This part joins the cutter motor's shaft to the blade disc of a robotic mower. Heights run upward from the disc's top face.

- Shaft: 8 mm, ending at −2 mm, with a flat 0.5 mm deep from +6 to +12 mm.
- Disc: 3 mm thick, with a 14.2 mm centre hole. It has three 4.4 mm holes at radius 14.5 mm, 120 degrees apart, and is fastened from below with M4 × 8 screws.
- The motor cup's underside is at +16 mm. Four screw heads hang from it to +12.9 mm, between radii 12 and 20 mm.
- A shield with a 43 mm opening must pass over this part after it is fitted.
- Speed 3,500 rpm, torque 0.24 N m at most. A lost blade pulls the disc sideways with 25 N.
- It stands in wet grass, and the disc must come off for service.

Quantity: 20,000 a year.

The disc needs a true seat and threads that survive repeated service. Die-cast aluminium A380 gives both, with little machining: the bore is reamed to 8 mm, and four holes are drilled and tapped.

A 40 mm flange passes the shield's 43 mm opening with 1.5 mm a side. It is 5 mm thick, exactly what an M4 × 8 screw has left after 3 mm of disc. Below it, a 14 mm spigot centres the disc and takes the 25 N of a lost blade, so the screws needn't locate it.

Above the flange, an 18 mm body rises to +13 mm. It stays inside the ring of motor screw heads and 3 mm below the cup. An M4 set screw at +9 mm bears on the middle of the shaft's flat. At 0.24 N m the force at the shaft's surface is only 0.24 / 0.004 = 60 N.

The model, in build123d:

```python
"""Hub. Z is measured from the ground, with the cutter at its middle height: the disc's top face, the brief's zero, lies at z = 46."""

from math import cos, radians, sin, tan
from build123d import *

DRAFT = 1
HUB_D = (14, 40, 18)
HUB_Z = (43.5, 46, 51, 59)
HUB_SCREW_R = 14.5
SET_SCREW_Z = 55
MOTOR_SHAFT = 8


def slope(angle):
    return tan(radians(angle))


def polar(r, angle, centre=(0, 0)):
    return centre[0] + r * cos(radians(angle)), centre[1] + r * sin(radians(angle))


def boss(d, z0, z1, at=(0, 0), draft=DRAFT):
    """A round boss or core pin that has diameter d at z0 and narrows toward z1."""
    base, high = Plane((at[0], at[1], z0), x_dir=(1, 0, 0), z_dir=(0, 0, 1 if z1 > z0 else -1)), abs(z1 - z0)
    return Solid.make_cone(d / 2, d / 2 - high * slope(draft), high, base) if draft else Solid.make_cylinder(d / 2, high, base)


def hole(d, z0, z1, at=(0, 0)):
    return boss(d, z0, z1, at, 0)


def rod(d, start, end):
    way = Vector(end) - Vector(start)
    return Solid.make_cylinder(d / 2, way.length, Plane(start, z_dir=way))


def turned(profile):
    """A body of revolution about Z through (r, z)."""
    return Solid.revolve(Face(Wire.make_polygon([(r, 0, z) for r, z in profile])), 360, Axis.Z)


def cut(*shapes):
    for shape in shapes:
        add(shape, mode=Mode.SUBTRACT)


def hub_screws():
    return [polar(HUB_SCREW_R, 60 + 120 * k) for k in range(3)]


def make_hub_casting():
    (pilot_d, flange, body), (z0, z1, z2, z3) = HUB_D, HUB_Z
    with BuildPart() as casting:
        add(turned([(0, z0), (pilot_d / 2 - 0.1, z0), (pilot_d / 2, z1), (flange / 2, z1), (flange / 2 - 0.2, z2), (body / 2 + 0.8, z2), (body / 2, z2 + 0.8), (body / 2 - 0.25, z3), (0, z3)]))
        cut(boss(MOTOR_SHAFT - 0.6, z3 + 1, z0 - 1))
    return casting.part


with BuildPart() as hub:
    add(make_hub_casting())
    cut(hole(MOTOR_SHAFT, HUB_Z[0] - 1, HUB_Z[3] + 1), [hole(4, HUB_Z[1] - 1, HUB_Z[2] + 1, at) for at in hub_screws()], rod(4, (0, 0, SET_SCREW_Z), (12, 0, SET_SCREW_Z)))  # M4

result = hub.part
```
